Design the member that stiffens the long edge of a flat transfer cart's deck, 80 a year. It is joined under a 10 mm steel deck plate with its outer face 5 mm in from the plate's edge, and runs straight for 2,710 mm between two rounded corner posts. The main beam's outer face lies 110 mm inboard of the band's outer face. Eight upright plates reach out from it to hold the band, at most 410 mm apart. Skirts begin 83 mm below the deck, and their hangers and two lifting lugs hang from the band. A rack foot of 12.3 kN may stand above it, midway between two plates. The cart works indoors and is painted.

The band is a small beam between the upright plates. As a simple span it sees 12.3 kN x 0.41 m/4 = 1.26 kN m. An 80 x 6 mm flat on edge would reach 197 MPa, too close to yield in S235. A channel 80 x 40 x 6 mm has a section modulus of 20 cm3 and comes to 62 MPa, without counting the deck's help.

Its 80 mm height ends 3 mm above the skirts. The web faces outward as a smooth edge, and the open side lets the upright plates in between the flanges. The lower flange gives hangers and lugs something to be welded to. The piece is sawn square to 2,710 mm and has no holes.

The part in CadQuery (millimetres):

```python
"""Side band: x points up from its mid-height, y inward from the web's outer face, and z along the band from its middle."""

import cadquery as cq

DECK_L = 2800
DECK_R = 45
DECK_LIP = 5
END_Y = DECK_L / 2 - DECK_LIP
CORNER_R = DECK_R - DECK_LIP
FLAT_Y = END_Y - CORNER_R
BAND_H, BAND_W, BAND_T = 80, 40, 6


def channel(height, width, wall):
    inner = height / 2 - wall
    return cq.Workplane("XY").polyline([
        (-height / 2, 0),
        (height / 2, 0),
        (height / 2, width),
        (inner, width),
        (inner, wall),
        (-inner, wall),
        (-inner, width),
        (-height / 2, width),
    ]).close()


band = channel(BAND_H, BAND_W, BAND_T).extrude(FLAT_Y, both=True)

result = band
```
